All lines of a tabletop robot enter through one removable plate at the rear of its cast base, indoors, and 1,500 are needed a year. Measured from the plate's centre, it closes a window 84 wide and 232 high and is held by six M4 screws at x ±48 and z -120, 0 and 120, on a face 112 x 273. It must carry two round M25 connectors with 32 mm flanges, four M12 air fittings, a 15-pin and a 9-pin D-sub (screws 33.3 and 25 apart), and on its inner side an encoder board with holes on 48 x 36, a clip for an AA-size cell and an M4 earth screw, and it bears the pull of plugs being drawn by hand.

A flat plate with many openings is a laser job: DC01 sheet, 2 mm thick, deburred and zinc plated. It needs no tool, and a changed connector costs only a new drawing.

The plate is 106 x 262, which leaves about 3 mm of the casting's face showing at the sides. The connectors sit in the lower half and the board and cell in the upper half, so the connectors' rear ends stay clear of the electronics. The two round connectors are 40 apart, which leaves 8 mm between their flanges. The air fittings form a 21 x 20 grid, so each nut can be turned.

Round ports have 0.4 mm of play on their threads. Board, clip and earth screw get holes of 4.2 and 5.4 for pressed-in standoffs and clinch nuts, because 2 mm of sheet is thin for a tapped thread.

CAD program (CadQuery, mm):

```python
"""Connector plate, lying flat: y is the brief's z, from the plate's centre.
The outer face is z = 2, seen from behind the robot with x to the right; board, clip and earth screw go on z = 0."""

import cadquery as cq

CLEAR = {3: 3.4, 4: 4.5, 5: 5.5, 6: 6.6, 8: 9.0}  # ISO 273
REAR_PLATE = (106, 262)
REAR_SCREWS = (96, 240)
SHEET = 2
REAR_PORTS = {"power": (23, -56), "signal": (23, -96), "air 6 grey": (-30, -64), "air 6 black": (-30, -44), "air 4 black": (-9, -44),
              "air 4 grey": (-9, -64), "user 9": (-19, -84), "user 15": (-19, -104)}
PORT_THREAD, ROUND_THREAD, DSUB = 12, 25, {"user 15": (33.3, 25.3), "user 9": (25, 17)}  # IEC 60807-3: screw centres, shell
BOARD_HOLES = (48, 36)
REAR_BOARD, REAR_CLIP, REAR_EARTH = (-12, 84), (30, 72), (6, 36)
CLINCH_HOLE = {3: 4.2, 4: 5.4}


def outer_face(plate):
    return plate.faces(">Z").workplane(origin=(0, 0, 0))


def dsub_cutout(plate, name, at):
    span, shell = DSUB[name]
    opening = cq.Sketch().rect(shell + 1, 9.4).vertices().fillet(2.5)
    return (
        outer_face(plate)
        .center(*at)
        .placeSketch(opening)
        .cutThruAll()
        .pushPoints([(-span / 2, 0), (span / 2, 0)])
        .hole(3.2)
    )


plate = (
    cq.Workplane("XY")
    .rect(*REAR_PLATE)
    .extrude(SHEET)
    .edges("|Z")
    .fillet(5)
)
plate = outer_face(plate).rarray(REAR_SCREWS[0], REAR_SCREWS[1] / 2, 2, 3).hole(CLEAR[4])

for name, at in REAR_PORTS.items():
    if name in DSUB:
        plate = dsub_cutout(plate, name, at)
    else:
        plate = outer_face(plate).pushPoints([at]).hole((PORT_THREAD if "air" in name else ROUND_THREAD) + 0.4)

plate = (
    outer_face(plate)
    .center(*REAR_BOARD)
    .rarray(*BOARD_HOLES, 2, 2)
    .hole(CLINCH_HOLE[3])
)
plate = outer_face(plate).pushPoints([REAR_CLIP]).hole(CLINCH_HOLE[3])
plate = outer_face(plate).pushPoints([REAR_EARTH]).hole(CLINCH_HOLE[4])

result = plate
```
